One side of a mecanum wheel holds the outer ends of nine roller pins; 1,000 a year are needed, for indoor floors. From the wheel's middle plane, Z outward, a matching flange meets it at Z 0, with a gate stub at radius 15, −108°, and a pocket 0.6 mm deep for this part's own stub at radius 15, 108°; a wheel centre of 25 mm radius fills Z 2 to 20.5, with a hexagonal hub 16.4 mm across flats that reaches down to Z −4, a 3 mm peg at radius 22.9, 180°, that reaches down to Z −2.4, and five 2.9 mm screws at radius 17 from 0°. The rollers, 18 mm thick, have axes 39.5 mm from the axle and 45° to it, 40° apart from 0°, the outer end of the first leaning to +Y; their cores end 21.4 mm from the middle and their 2.95 mm pins, pushed in from the inner side, end in a 0.5 mm chamfer at 24.6 mm, each loading this part with up to 95 N across and 50 N along the pin, all inside the wheel's 48.5 mm radius.

Nine lobed ears stand square to the nine pins, on a cup that sits round the wheel centre. ABS moulding gives this shape in one shot. The pin holes point nine ways and would need nine slides, so they are drilled afterwards.

Each ear is 4.9 mm thick. Its 3 mm hole is blind and 3.2 mm deep, which leaves 1.7 mm on its axis to stop the pin from leaving outward and 0.3 mm beyond the pin's end. At the edge of the hole's floor the rounded tip of the lobe thins the 1.7 mm to 0.9 mm; even that all round would take the 50 N at 50 / (π × 3 × 0.9) = 6 MPa in shear, well under ABS's strength. A 0.4 mm countersink leads the pin in. About 2 mm of full bearing length gives 95 / (2.95 × 2) = 16 MPa, under half of ABS's strength; creep under a long standing load is to be tested.

The cup's wall and floor are 2 mm, and the web is 1.9 mm. Below the lobes the cup flares to 31 mm radius at the web to carry the rollers' thrust. The lobes' tips stay over 1 mm inside the wheel's circle. The floor has the hexagon, peg and screw holes, and a pocket 0.6 mm deep for the other flange's gate stub, so the two seat flat.

CAD program (FreeCAD, mm):

```python
"""Right-hand outer flange."""

import FreeCAD as App
import Part
from FreeCAD import Vector
from math import cos, radians, sin, tan

LEAD_IN = 0.4
WHEEL_R = 48.5
ROLLERS, ROLLER_CIRCLE, ROLLER_ANGLE = 9, 39.5, 45
PIN_L = 50.5
PIN_HOLE = 3
PIN_SINK, PIN_GAP = 0.7, 0.3  # the punch stops on the inner ear, with the pin so far under its face and off the outer hole's floor
FLANGE_Z, WEB_T, CUP_R, CUP_WALL, CUP_FLOOR = 21, 1.9, 25, 2, 2
FLARE_Z, FLARE_R = 12, 32  # the cup widens under the lobes to carry the rollers' thrust
EAR_IN, EAR_OUT, EAR_R, EAR_Y = 21.7, 26.6, 4, 16.8  # EAR_IN and EAR_OUT lie along the pin
RIDGE_ROOT_X, RIDGE_TIP_X, RIM_CORNER, VALLEY_X, FACET_T = 23.5, 33, (25, 28.5), 37.9, 2.5
SPOKES = 5
HUB_AF = 16.4
WHEEL_SCREW_R = 17
HEX_PLAY = 0.15
DRAFT = 1
PEG_X, PEG_D, PEG_PLAY = -22.9, 3, 0.1  # clocks both flanges to the centre, in one position only
GATE_R, GATE_ANGLE = 15, 1.5 * 360 / SPOKES  # a flange's gate lies under the cup's floor, between two screw holes
GATE_POCKET_D, GATE_POCKET_DEPTH = 5, 0.6  # takes the vestige of the other flange's gate, so that the two seat flat
PIN_SHIFT = EAR_OUT - PIN_SINK - PIN_L / 2  # of the pin toward the inner flange
ORIGIN, UP = Vector(0, 0, 0), Vector(0, 0, 1)
PIN_WAY = Vector(0, sin(radians(ROLLER_ANGLE)), cos(radians(ROLLER_ANGLE)))  # of a right-hand wheel's first roller
SLOPE = tan(radians(DRAFT))


def polar(shape, count):
    """Copies of a shape, evenly round the Z axis."""
    return [shape.rotated(ORIGIN, UP, k * 360 / count) for k in range(count)]


def revolved(*points):
    """The solid that a closed profile of (radius, z) points sweeps round the Z axis."""
    corners = [Vector(x, 0, z) for x, z in points]
    return Part.Face(Part.makePolygon(corners + corners[:1])).revolve(ORIGIN, UP, 360)


def half_space(point, normal):
    """A block large enough to stand for all that lies above a plane."""
    size = 4 * WHEEL_R
    block = Part.makeBox(size, size, size, Vector(-size / 2, -size / 2, 0))
    return block.transformed(App.Placement(point, App.Rotation(UP, normal)).toMatrix())


def pin_plane(number):
    """The middle of a roller, with Z along its pin toward the wheel's outer face."""
    turn = App.Placement(ORIGIN, App.Rotation(UP, number * 360 / ROLLERS))
    return turn * App.Placement(Vector(ROLLER_CIRCLE, 0, 0), App.Rotation(UP, PIN_WAY))


def lobe_fold(ear_depth, facet_depth):
    """All that lies above one lobe's two facets, at those depths under their outer faces."""
    def on_ear(x, y):
        return Vector(x, y, (EAR_OUT - y * PIN_WAY.y) / PIN_WAY.z)

    root = on_ear(RIDGE_ROOT_X, (EAR_OUT - FLANGE_Z * PIN_WAY.z) / PIN_WAY.y)
    tip = on_ear(RIDGE_TIP_X, EAR_Y + EAR_R)
    facet = (tip - root).cross(Vector(*RIM_CORNER, FLANGE_Z) - root).normalize()
    fold = Part.makeBox(33, 27, FLANGE_Z, Vector(15, 5, 1))
    fold = fold.common(half_space(PIN_WAY * (EAR_OUT - ear_depth), PIN_WAY))
    return fold.common(half_space(root - facet * facet_depth, facet))


def rim_outline(z):
    """The drafted rim's section at a height, with its inner corners rounded by the draft."""
    inset = z * tan(radians(DRAFT * 0.6))
    step = App.Rotation(UP, 360 / ROLLERS)
    low = Vector(ROLLER_CIRCLE, EAR_Y - EAR_R, z)
    high = Vector(ROLLER_CIRCLE, EAR_Y + EAR_R, z)
    path = [
        high,
        Vector(RIDGE_TIP_X - 0.5, high.y, z),
        Vector(*RIM_CORNER, z),
        step.multVec(Vector(VALLEY_X, low.y, z)),
        step.multVec(low),
    ]
    inward = [Vector(a.y - b.y, b.x - a.x, 0).normalize() * inset for a, b in zip(path, path[1:])]

    lobe = [Part.Arc(low + Vector(0, inset, 0), Vector(ROLLER_CIRCLE + EAR_R - inset, EAR_Y, z), high - Vector(0, inset, 0)).toShape()]
    for i, shift in enumerate(inward):
        end = path[i + 1]
        lobe.append(Part.LineSegment(path[i] + shift, end + shift).toShape())
        if i + 1 < len(inward):
            middle = (shift + inward[i + 1]).normalize() * inset
            lobe.append(Part.Arc(end + shift, end + middle, end + inward[i + 1]).toShape())
    return Part.Wire([edge.rotated(ORIGIN, UP, k * 360 / ROLLERS) for k in range(ROLLERS) for edge in lobe])


def flange_outside():
    """A right-hand flange's rim, face and cup, filled in below."""
    rim_z = 5  # under the lobes' lowest points; only the cup goes further down
    outside = Part.makeLoft([rim_outline(rim_z), rim_outline(FLANGE_Z)], True, True)
    outside = outside.fuse(Part.makeCylinder(FLARE_R, FLANGE_Z)).removeSplitter()
    outside = outside.cut(polar(lobe_fold(0, 0), ROLLERS))

    # the lobes' tips fall away inside the wheel's circle
    start = Vector(ROLLER_CIRCLE + 1, 0, FLANGE_Z)
    end = Vector(WHEEL_R - 1, 0, FLANGE_Z - 7)
    chord = end - start
    normal = Vector(-0.2, 0, -1)  # to the arc's tangent at its start
    centre = start + normal * (chord.dot(chord) / (2 * chord.dot(normal)))
    middle = centre + ((start + end) * 0.5 - centre).normalize() * (start - centre).Length
    corner = Vector(WHEEL_R + 2, 0, FLANGE_Z)
    tips = Part.Wire([
        Part.Arc(start, middle, end).toShape(),
        Part.LineSegment(end, corner).toShape(),
        Part.LineSegment(corner, start).toShape(),
    ])
    outside = outside.cut(Part.Face(tips).revolve(ORIGIN, UP, 360))

    mouth = CUP_R + (FLANGE_Z - CUP_FLOOR) * SLOPE
    outside = outside.cut(revolved((0, CUP_FLOOR), (CUP_R - 0.4, CUP_FLOOR), (CUP_R, CUP_FLOOR + 0.4), (mouth, FLANGE_Z - 0.4), (mouth + 0.4, FLANGE_Z), (0, FLANGE_Z)))

    # keyed to the wheel centre
    hex_r = (HUB_AF + HEX_PLAY) / 2 / cos(radians(30))
    hexagon = Part.makePolygon([Vector(hex_r * cos(radians(60 * k)), hex_r * sin(radians(60 * k)), 0) for k in range(6)] + [Vector(hex_r, 0, 0)])
    holes = [Part.Face(hexagon).extrude(Vector(0, 0, CUP_FLOOR))]
    holes += polar(Part.makeCylinder(1.6, CUP_FLOOR, Vector(WHEEL_SCREW_R, 0, 0)), SPOKES)
    holes.append(Part.makeCylinder((PEG_D + PEG_PLAY) / 2, CUP_FLOOR, Vector(PEG_X, 0, 0)))
    return outside.cut(holes)


def flange_underside():
    """All that lies under a right-hand flange: round its cup, under its web, under its lobes and in the pocket for its mate's gate."""
    under = Part.makeBox(3 * WHEEL_R, 3 * WHEEL_R, FLANGE_Z - WEB_T, Vector(-1.5 * WHEEL_R, -1.5 * WHEEL_R, 0))
    under = under.cut(revolved((0, 0), (CUP_R + CUP_WALL, 0), (CUP_R + CUP_WALL + FLARE_Z * SLOPE, FLARE_Z), (FLARE_R, FLANGE_Z), (0, FLANGE_Z)))
    under = under.cut(polar(lobe_fold(EAR_OUT - EAR_IN, FACET_T), ROLLERS))
    pocket = Part.makeCone(GATE_POCKET_D / 2 + 3 * GATE_POCKET_DEPTH, GATE_POCKET_D / 2, GATE_POCKET_DEPTH, Vector(GATE_R, 0, 0))
    return under.fuse(pocket.rotated(ORIGIN, UP, -GATE_ANGLE))


mouth = App.Placement(Vector(0, 0, EAR_IN), App.Rotation())
depth = PIN_L / 2 - PIN_SHIFT + PIN_GAP - EAR_IN

r = PIN_HOLE / 2
drill = revolved((0, -0.1), (r + LEAD_IN + 0.1, -0.1), (r, LEAD_IN), (r, depth), (0, depth))

plate = flange_outside().cut(flange_underside())
plate = plate.cut([drill.transformed((pin_plane(k) * mouth).toMatrix()) for k in range(ROLLERS)])

result = plate.removeSplitter()
Part.show(result)
```
